Each disc of a window robot is turned by a worm gear, which must also hold the disc when the power is off. Design the worm; 120,000 a year.

Places are in mm along its axis, from the point opposite the wheel's centre:

- Wheel: acetal, 40 teeth on a right-hand helix, module 1, pressure angle 20°, 25 from axis to axis. Its teeth are 1.82 thick at the pitch line. One start; backlash 0.2.
- Motor shaft: 4 across, 3.5 over its flat, tip at 11; the motor's boss ends at 18.5.
- Bearings: 6 bore, 5 wide, inner rings 8.2 outside; one from 11.5 to 16.5, one from -19.5 to -14.5. The second is held in the housing both ways, and must hold the worm both ways.
- Housing: an 11 hole beyond the second bearing, free to -22.
- Load: 88 N of thrust either way, 0.11 N m, 825 rpm, greased.

The centre distance leaves a pitch diameter of 10 mm. One start of 3.14 mm lead, right-hand like the wheel's teeth, then climbs at 5.7°, which holds by itself at a friction of 0.14.

I turn it from free-cutting brass, which runs well on acetal. Since the wheel's teeth are thick, the thread is thinned to 1.12 mm at the pitch line; brass can spare it. The thread is 12 mm across, and the 7.4 mm necks lie just below its root so that the tool runs out freely.

Both journals are 6.008 mm for a light press. The far bearing sits between a shoulder and a groove for a 4 mm retaining clip, so thrust passes both ways. The near one has a shoulder only.

The motor's shaft slides 5.7 mm into a broached D socket 6 mm deep. A 3 mm pilot hole runs deeper and takes the broach's chips. Round the socket, 1 mm of wall remains inside the bearing.

The part in build123d (millimetres):

```python
"""Worm."""

import math
from functools import cache
from build123d import *

DRAFT = 0.6
LEAD_IN = 0.4
MODULE = 1
PRESSURE_ANGLE = 20
BACKLASH = 0.2
TOOTH_GAIN = 0.25  # the acetal teeth are so much thicker than half a pitch, and the thread thinner
WORM_PITCH_D, WORM_HALF, WORM_NECK_D = 10, 6.5, 7.4
WORM_ENDS = (-21.5, 16.7)
WORM_SHOULDERS = (-14.5, 11.5)
WORM_SOCKET, WORM_PILOT = (4.05, 3.55, 6), (3, 15)  # slides onto the motor's D shaft: diameter, across the flat, depth; and the hole that takes the broach's chips
WORM_LEAD = math.pi * MODULE
WORM_D, WORM_ROOT_D = WORM_PITCH_D + 2 * MODULE, WORM_PITCH_D - 2.5 * MODULE
SMALL_BEARING = (6, 13, 5, 8.2)
CLIP, CLIP_GROOVE = (4, 9, 0.7), 0.75  # DIN 6799: groove, outside, thickness
JOURNAL_OVER = 0.008
SHAFT_CHAMFER = 0.3
ADD, CUT = Mode.ADD, Mode.SUBTRACT
ORIGIN = (0, 0)
HALF_TURN = Rot(0, 0, 180)


def rect(x0, x1, y0, y1, r=0):
    with BuildSketch() as sketch:
        with Locations(((x0 + x1) / 2, (y0 + y1) / 2)):
            RectangleRounded(x1 - x0, y1 - y0, r) if r else Rectangle(x1 - x0, y1 - y0)
    return sketch.sketch


def circle(r, at=ORIGIN):
    with BuildSketch() as sketch:
        with Locations(at):
            Circle(r)
    return sketch.sketch


def d_shaped(d, across):
    return circle(d / 2) & rect(-d, across - d / 2, -d, d)


def drafted(sketch, root, tip, draft=DRAFT):
    """A prism that has the sketch at height root and narrows toward tip."""
    face, way = sketch.faces()[0], Vector(0, 0, abs(tip - root))
    solid = Solid.extrude_taper(face, way, draft) if draft else Solid.extrude(face, way)
    return Pos(0, 0, root) * (solid if tip > root else solid.mirror(Plane.XY))


def draw(sketch, root, tip, draft=DRAFT, mode=ADD):
    add(drafted(sketch, root, tip, draft), mode=mode)


def plate(sketch, z0, z1, mode=ADD):
    draw(sketch, z0, z1, 0, mode)


def cones(points, d, root, tip, draft=DRAFT):
    """Round bosses or core pins of diameter d at their tips."""
    grow, way = abs(tip - root) * math.tan(math.radians(draft)), (0, 0, math.copysign(1, tip - root))
    seats = [Plane((x, y, root), (1, 0, 0), way) for x, y in points]
    return [Solid.make_cone(d / 2 + grow, d / 2, abs(tip - root), seat) if draft else Solid.make_cylinder(d / 2, abs(tip - root), seat) for seat in seats]


def bosses(points, d, root, tip, draft=DRAFT, mode=ADD):
    add(cones(points, d, root, tip, draft), mode=mode)


def holes(points, d, z0, z1):
    bosses(points, d, z0, z1, 0, CUT)


def lead_ins(points, d, z, way=-1, size=LEAD_IN):
    """Chamfers the mouths of holes that run from z in that way."""
    add([Solid.make_cone(d / 2 + size, d / 2, size, Plane((x, y, z), (1, 0, 0), (0, 0, way))) for x, y in points], mode=CUT)


def spun(profile):
    """A solid of revolution about z. A third number at a corner rounds it."""
    with BuildSketch(Plane.XZ) as section:
        Polygon(*(corner[:2] for corner in profile), align=None)
        for r, z, *radius in profile:
            if radius:
                fillet(section.vertices().sort_by_distance((r, z, 0))[0], radius[0])
    return Solid.revolve(section.sketch.faces()[0], 360, Axis.Z)


def worm_profile():
    """Radius and place of each corner of the worm's blank, from the far end."""
    (far, near), (thrust, floating), c = WORM_ENDS, WORM_SHOULDERS, SHAFT_CHAMFER
    journal, neck, tip, groove, clip = (SMALL_BEARING[0] + JOURNAL_OVER) / 2, WORM_NECK_D / 2, WORM_D / 2, CLIP[0] / 2, thrust - SMALL_BEARING[2]
    return [(journal - c, far), (journal, far + c), (journal, clip - CLIP_GROOVE), (groove, clip - CLIP_GROOVE), (groove, clip), (journal, clip), (journal, thrust), (neck, thrust),
            (neck, -WORM_HALF - 1), (tip, 1.3 - WORM_HALF), (tip, WORM_HALF - 1.3), (neck, WORM_HALF + 1), (neck, floating), (journal, floating), (journal, near - c), (journal - c, near)]


def worm_gap(r):
    """Width of the thread's groove at that radius."""
    return WORM_LEAD / 2 + TOOTH_GAIN + BACKLASH + 2 * (r - WORM_PITCH_D / 2) * math.tan(math.radians(PRESSURE_ANGLE))


def worm_socket():
    return HALF_TURN * d_shaped(*WORM_SOCKET[:2])


@cache
def make_worm():
    root, tip, end = WORM_ROOT_D / 2, WORM_D / 2 + 0.2, WORM_ENDS[1]
    with BuildSketch(Plane.XZ) as gap:
        Polygon((root, -worm_gap(root) / 2), (tip, -worm_gap(tip) / 2), (tip, worm_gap(tip) / 2), (root, worm_gap(root) / 2), align=None)
    turn = Solid.sweep(gap.sketch.faces()[0], Wire([Edge.make_helix(WORM_LEAD, WORM_LEAD, WORM_PITCH_D / 2)]), is_frenet=True)
    with BuildPart() as worm:
        add(spun([(0, WORM_ENDS[0]), *worm_profile(), (0, end)]), rotation=(0, 0, 40))
        for k in range(-3, 3):
            add(Pos(0, 0, k * WORM_LEAD) * turn, mode=CUT, clean=False)
        holes([ORIGIN], WORM_PILOT[0], end - WORM_PILOT[1], end)
        lead_ins([ORIGIN], WORM_PILOT[0], end, size=0.75)
        plate(worm_socket(), end - WORM_SOCKET[2], end, CUT)
    return worm.part


result = make_worm()
```
